A battery isolator sits in the flat tail panel of a patrol robot. Its handle, a bar 50 mm long, is 28 mm high from the mounting face, its plate included. The rubber safety edge beside it squeezes down to 25 mm off the panel when the robot backs into something, and the handle must then still be clear of the obstacle. Design what carries the isolator there.

Datum: the panel's outer face, on the isolator's axis. The panel is 3 mm thick and its opening can be cut to suit. Other fittings leave 60 mm free from the axis in each direction. The handle's plate is 64 mm square and lies in front of the mounting face; the switch lies behind it. Four M4 screws on a 48 mm square clamp the two together, and a 6 mm square spindle joins them. Fingers must reach the handle. Rain runs down the panel. 120 a year.

On the panel itself the 28 mm handle would stand above the squeezed edge. I sink it 20 mm, so it stands 8 mm proud and is 17 mm clear.

The part is a square cup with a flange. Its mouth is 76 mm wide, which leaves 13 mm for fingers beyond each end of the handle's 50 mm bar, and about 12 mm at the floor. The inner walls lean outward by 3°, so the lower one is a sloping sill and rain runs out. The floor is 3 mm thick, with four 4.5 mm holes for the screws and a 12 mm hole for the spindle.

The flange is 106 mm square and 2 mm thick. It laps over the panel's opening and gives a wide face for adhesive, within the 60 mm that is free.

At one a robot a mould would not pay, so it is printed in PA12 and painted.

CAD program (OpenSCAD, mm):

```openscad
// Isolator well.

$fn = 96;
eps = 0.01;

WALL = 3;
DRAFT = 3;
// recess for the isolator's handle
WELL = 76;
WELL_R = 6;
WELL_DEEP = 20;
WELL_FLANGE = [12, 2];  // lap, thickness
ISOLATOR_PITCH = 48;
LEAD_HOLE = 12;
SIDES = [1, -1];
CLEAR_4 = 4.5;

// The four corners of a pattern a by b.
module rectangle(a, b) {
    for (i = SIDES, j = SIDES)
        translate([i * a / 2, j * b / 2]) children();
}

module well_outline(grow = 0) {
    offset(r = WELL_R + grow)
        square(WELL - 2 * WELL_R, center = true);
}

// The recess narrows by DRAFT towards its floor.
module recess() {
    depth = WELL_DEEP + WELL_FLANGE[1];
    translate([0, 0, -WELL_DEEP])
        hull()
            rectangle(WELL - 2 * WELL_R, WELL - 2 * WELL_R)
                cylinder(h = depth + eps,
                         r1 = WELL_R - depth * tan(DRAFT),
                         r2 = WELL_R + eps * tan(DRAFT));
}

// A hole through the floor of the well.
module floor_hole(d) {
    translate([0, 0, -WELL_DEEP - WALL - eps])
        cylinder(h = WALL + 2 * eps, d = d);
}

// Bonded into the tail, it keeps the handle behind the squeezed safety edge; its sill slopes outward.
module isolator_well() {
    lap = WELL_FLANGE[0];
    t = WELL_FLANGE[1];
    difference() {
        union() {
            linear_extrude(t) well_outline(WALL + lap);
            translate([0, 0, -WELL_DEEP - WALL])
                linear_extrude(WELL_DEEP + WALL + t / 2) well_outline(WALL);
        }
        recess();
        rectangle(ISOLATOR_PITCH, ISOLATOR_PITCH) floor_hole(CLEAR_4);
        floor_hole(LEAD_HOLE);
    }
}

isolator_well();
```
